- The larger service door of a vehicle's cabinet, for battery and electrics. 60 a year.
- Datum: x from the edge of the fixed strip at the hinges, z from the floor.
- Opening: the next skin begins at x = 403 and the top band at z = 661. Scanners look out below z = 150.
- Directly behind the skin line stand a post from x = 387 to 417 and a rail from z = 156 to 186.
- Two hinges at z = 288 and 502, M4 screws at x = 11, 20 mm above and below each middle.
- Latch at x = 327, z = 522: body 29.8 x 55.8 mm, M4 studs 35 mm above and below.
- Two round instruments, 52 mm bodies with 64 mm bezels, at x = 49 and 137, z = 597.
- Opened by hand. It must look flush with the skins.

The post stands right behind the latch edge, so a folded flange there would foul it; one at the lower edge would pass 4.5 mm under the rail. As flanges can't run all round, the leaf is one flat blank of 1.5 mm DC01, laser cut. Its stiffness comes from separate ribs welded on inside the frame, and it is powder coated after that.

- It measures 401 x 510 mm. That leaves 1 mm at both sides and the top, and the lower edge stops at z = 150, clear of the scanners' view.
- All openings are cut with the outline, so they line up without a jig: 30.5 x 56.5 mm for the latch, 52.3 mm for the instruments, and six 4.5 mm holes for hinges and latch.
- The instruments' ring nuts and the bezels cover the cut edges.
- The latch's opening is 0.7 mm larger than the body each way. Powder of 0.06 to 0.1 mm a side takes 0.12 to 0.2 mm of that, so at least 0.5 mm is left. An opening of 30 x 56 mm would start with 0.2 mm, and the powder could take it all.
- At about 2.3 kg it hangs easily on two hinges.
- The outer edges are brushed round, as hands hold them.

The part in CadQuery (millimetres):

```python
"""Wide door. Here x counts from the vehicle's middle and rises toward the hinges: the brief's x is 189 less this x.
z counts from the floor, as in the brief, and the outer face lies at y = -320."""

import cadquery as cq

CLEAR = {3: 3.4, 4: 4.5, 5: 5.5, 6: 6.6, 8: 9.0, 10: 11.0}
WIDTH = 640
SKIN_Z = 150
SKIN_TOP = 660
SKIN = 1.5
SEAM = 1
SEAMS = (-213, 189, 223, 429)  # the two doors' free edges, and between them the edges of the fixed strip
HINGE_SCREW = (11, 20)
HINGE_Z = (502, 288)
LATCH = (-138, 522)
LATCH_CUT = (30.5, 56.5)  # the cut is 0.7 over the body, with room for powder on its edges
LATCH_STUDS = 70
DIAL_X = (52, 140)
DIAL_Z = 597
DIAL_CUT = 52

door_x = (SEAMS[0], SEAMS[1] - SEAM)
hinge_screws = [(SEAMS[1] - HINGE_SCREW[0], z + dz) for z in HINGE_Z for dz in (-HINGE_SCREW[1], HINGE_SCREW[1])]
latch_studs = [(LATCH[0], LATCH[1] + dz) for dz in (-LATCH_STUDS / 2, LATCH_STUDS / 2)]

leaf = (
    cq.Workplane("XZ", origin=(0, -WIDTH / 2, 0))  # x along the cabinet, y up, z outward
    .moveTo((door_x[0] + door_x[1]) / 2, (SKIN_Z + SKIN_TOP) / 2)
    .rect(door_x[1] - door_x[0], SKIN_TOP - SKIN_Z)
    .moveTo(*LATCH)
    .rect(*LATCH_CUT)
    .pushPoints([(x, DIAL_Z) for x in DIAL_X])
    .circle(DIAL_CUT / 2 + 0.15)
    .pushPoints(hinge_screws + latch_studs)
    .circle(CLEAR[4] / 2)
    .extrude(-SKIN)
)

result = leaf
```
